This upright ties the rear deck of a small laboratory robot to its floor, on the right-hand side as seen from the front (positive x), and stops the deck from swaying. Three a year.

Datum: robot centre plane (x = 0), wheel axle (y = 0, rearward positive), top of the floor (z = 0).
- Floor screws, M2: x = 14.5, y = 44 and 108.
- Deck underside at z = 80; its M2 screws: x = 14.5, y = 53 and 65.
- Inside, a cross wall at y = 38 to 39 reaches x = 21, and a circuit board behind it x = 20.5.
- Outside, a battery strap reaches in to x = 23.1.
- A caster housing and its nuts fill the floor out to x = 6.5 around y = 96.
- A battery lead crosses inward at y = 96, z = 25.
- The floor ends at y = 112.

The deck carries about 0.25 kg. A 5% slope with 0.8 m/s² makes that 0.32 N fore and aft. Indoors, with rare saline drips.

From the cross wall's edge to the strap there are 2.1 mm, so the upright has to be a sheet. I take 1.5 mm 5052 aluminium, laser-cut, with its outer face at x = 23. A foot and a top lip fold inward to x = 9.5 and take the four screws in 2.4 mm holes. Bends have an inner radius of 1.5 mm.

The load lies in the plane of the sheet. The narrowest part, below the deck, is 22 mm wide, so I = 1.5 × 22³ / 12 = 1,330 mm⁴. The full 0.32 N at 80 mm then bends it by less than 0.001 mm.

The foot starts at y = 40, just behind the cross wall. Above it, a nose runs forward outside that wall to y = 20. Behind the top lip the edge slopes down to 8 mm above the floor at the tail, which leaves the battery lead a clear way over it.

The part in CadQuery (millimetres):

```python
"""Right cheek. Here z = 0 is the ground, 8 mm below the top of the floor; x and y are the brief's."""

import cadquery as cq

M2_CLEAR = 2.4
THICK = 1.5
FLOOR_Z = 6.5
FLOOR_TOP = FLOOR_Z + THICK
WALL_TOP = 28
TAIL_Y = 112
CHEEK_X, CHEEK_LIP_X = 23, 9.5
CHEEK_NOSE = (20, 12), (20, 20), (48, 50)
CHEEK_FOOT_Y, CHEEK_TOP_Y = 40, (48, 70)
CHEEK_TAIL = (78, 32), (TAIL_Y, 16)
POST_X = 14.5
POST_Y = (44, 108)
CHEEK_SCREW_Y, POWER_SCREW_Y = 53, 65
DECK_TOP = 89.5
DECK_Z = DECK_TOP - THICK


def block(x, low, high, radius):
    """A block from the lip to x, as long as the cheek, with its edges at x rounded."""
    return (
        cq.Workplane("XY", origin=(CHEEK_LIP_X, 0, low))
        .box(x - CHEEK_LIP_X, TAIL_Y, high - low, centered=False)
        .edges("|Y and >X")
        .fillet(radius)
    )


# folded sheet, with a middle-line bend radius of 1.5 * THICK
sheet = block(CHEEK_X, FLOOR_TOP, DECK_Z, 2 * THICK).cut(
    block(CHEEK_X - THICK, FLOOR_TOP + THICK, DECK_Z - THICK, THICK)
)

front, rear = CHEEK_TOP_Y
side = [
    (CHEEK_FOOT_Y, 0),
    (CHEEK_FOOT_Y, CHEEK_NOSE[0][1]),
    *CHEEK_NOSE,
    (front, DECK_TOP + 3),
    (rear, DECK_TOP + 3),
    (rear, CHEEK_NOSE[2][1]),
    *CHEEK_TAIL,
    (TAIL_Y, 0),
]
outline = cq.Workplane("YZ").polyline(side).close().extrude(CHEEK_X).edges("|X").fillet(0.8)

post_holes = (
    cq.Workplane("XY")
    .pushPoints([(POST_X, y) for y in POST_Y])
    .circle(M2_CLEAR / 2)
    .extrude(WALL_TOP)
)
deck_holes = (
    cq.Workplane("XY", origin=(0, 0, WALL_TOP))
    .pushPoints([(POST_X, CHEEK_SCREW_Y), (POST_X, POWER_SCREW_Y)])
    .circle(M2_CLEAR / 2)
    .extrude(DECK_TOP - WALL_TOP)
)

result = sheet.intersect(outline).cut(post_holes).cut(deck_holes)
```
